Joins the tail of a duct crawler to its body and lets the tether's wires in. Datum: the tether's axis where it meets the body's flat rear face; heights from the axis, depths backwards.
- Body: 20 dia bore on the axis with an O-ring groove round its mouth; M4 threads at ±17 across, heights 8.5 and −5.5, of which the lower two open into the body's inside; a 3 mm dowel at 17 across, height 1.5.
- Tether socket: M16 × 1.5 body, 15 long, with a 20 dia flange facing back.
- Two side plates, inner faces 45 apart, each held by two M4 at depth 11.5, heights 1.5 and −12.5.
- Room in height: 15 up, 28 down.
- Up to 300 N of pull along the axis.
- Dust-tight; 100 a year.

The pull runs along the tether's axis, so the joint is built round it. A 20 mm spigot, 4 long, centres the block and backs the O-ring; a dowel keeps it square; four M4 cap screws carry the pull. Their middle lies 1.5 above the axis, so the lower two take 300 × 8.5 / 14 / 2 = 91 N each and the upper two 59 N.

The body of the block is 45 wide to fill the gap between the side plates, 30 high and 18 deep. The depth gives 13.5 mm of grip under the screw heads, which are sunk 4.5 so that nothing stands out beside the socket. The socket screws into a bore that goes right through the spigot, and its wires pass straight into the body.

Each side has two M4 threads, 9.2 deep. With their pilots they stop 3 mm short of the socket's bore, so no dust path opens there. The lower two cap screws sit in threads that open into the body, so they are set with sealant.

It is milled from aluminium: spigot, seat and holes from the front in one set-up, then the rear face, then the side threads in a jig.

CAD program (build123d, mm):

```python
"""Tail block.

The brief's datum lies at (0, 36, 8) here: x runs to the crawler's left, y backwards, z up.
"""

from build123d import *

EDGE = 0.5  # edge break and lead-in
REAMING = 0.2  # what a drill leaves for the reamer
SLIP = 0.03  # play of a slip fit: off the spigot, and on to the dowel's hole
PITCHES = {2: 0.4, 2.5: 0.45, 3: 0.5, 4: 0.7}  # ISO coarse threads
CLEARANCE = {2: 2.4, 2.5: 2.9, 3: 3.4, 4: 4.5}
PILOT_BEYOND = 3  # pitches that a blind hole is drilled past its thread
TAIL_SEAT = 36
DOWEL_D = 3
DOWEL_DEEP = 4.5
TAIL_W = 61
CHEEK_T = 8
BLOCK_W = TAIL_W - 2 * CHEEK_T
BLOCK_TOP = 21.5
BLOCK_BOTTOM = -8.5
BLOCK_HEAD = 54
SPIGOT_D = 20
SPIGOT_L = 4
TAIL_SCREWS = [(x, z) for z in (16.5, 2.5) for x in (-17, 17)]
TAIL_DOWEL = (17, 9.5)
TAIL_GRIP = 13.5
TAIL_BORE = 8
BLOCK_SCREWS = [(47.5, 9.5), (47.5, -4.5)]
CHEEK_THREAD = 9.2
TETHER_Z = 8
SOCKET_THREAD = 16
DOWN = (Align.CENTER, Align.CENTER, Align.MAX)


def facing(origin, way, x_dir=(1, 0, 0)):
    return Plane(origin=origin, x_dir=x_dir, z_dir=way)


def drilled(d, depth):
    """A hole down from each current location."""
    Cylinder(d / 2, depth, align=DOWN, mode=Mode.SUBTRACT)


def tapped(d, depth):
    """A blind thread down from each current location, with its pilot."""
    drilled(d, depth)
    drilled(d - PITCHES[d], depth + PILOT_BEYOND * PITCHES[d])


def on_both_sides(places):
    """The mouths of the side plates' screw holes, on both sides of the block."""
    return [facing((side * BLOCK_W / 2, y, z), (side, 0, 0), (0, 1, 0)) for side in (1, -1) for y, z in places]


with BuildPart() as block:
    with Locations(facing((0, TAIL_SEAT, TETHER_Z), (0, 1, 0))):
        Cylinder((SPIGOT_D - SLIP) / 2, SPIGOT_L, align=DOWN)
    chamfer(block.faces().sort_by(Axis.Y)[0].edges(), EDGE)
    with Locations((0, TAIL_SEAT, BLOCK_BOTTOM)):
        Box(BLOCK_W, BLOCK_HEAD - TAIL_SEAT, BLOCK_TOP - BLOCK_BOTTOM, align=(Align.CENTER, Align.MIN, Align.MIN))
    with Locations(facing((0, BLOCK_HEAD, TETHER_Z), (0, 1, 0))):
        drilled(SOCKET_THREAD, BLOCK_HEAD - TAIL_SEAT + SPIGOT_L)
    with Locations(*[facing((x, BLOCK_HEAD, z), (0, 1, 0)) for x, z in TAIL_SCREWS]):
        CounterBoreHole(CLEARANCE[4] / 2, TAIL_BORE / 2, BLOCK_HEAD - TAIL_SEAT - TAIL_GRIP)
    with Locations(facing((TAIL_DOWEL[0], TAIL_SEAT, TAIL_DOWEL[1]), (0, -1, 0))):
        drilled(DOWEL_D + SLIP, DOWEL_DEEP)
        drilled(DOWEL_D - REAMING, DOWEL_DEEP + 1)
    with Locations(*on_both_sides(BLOCK_SCREWS)):
        tapped(4, CHEEK_THREAD)

result = block.part
```
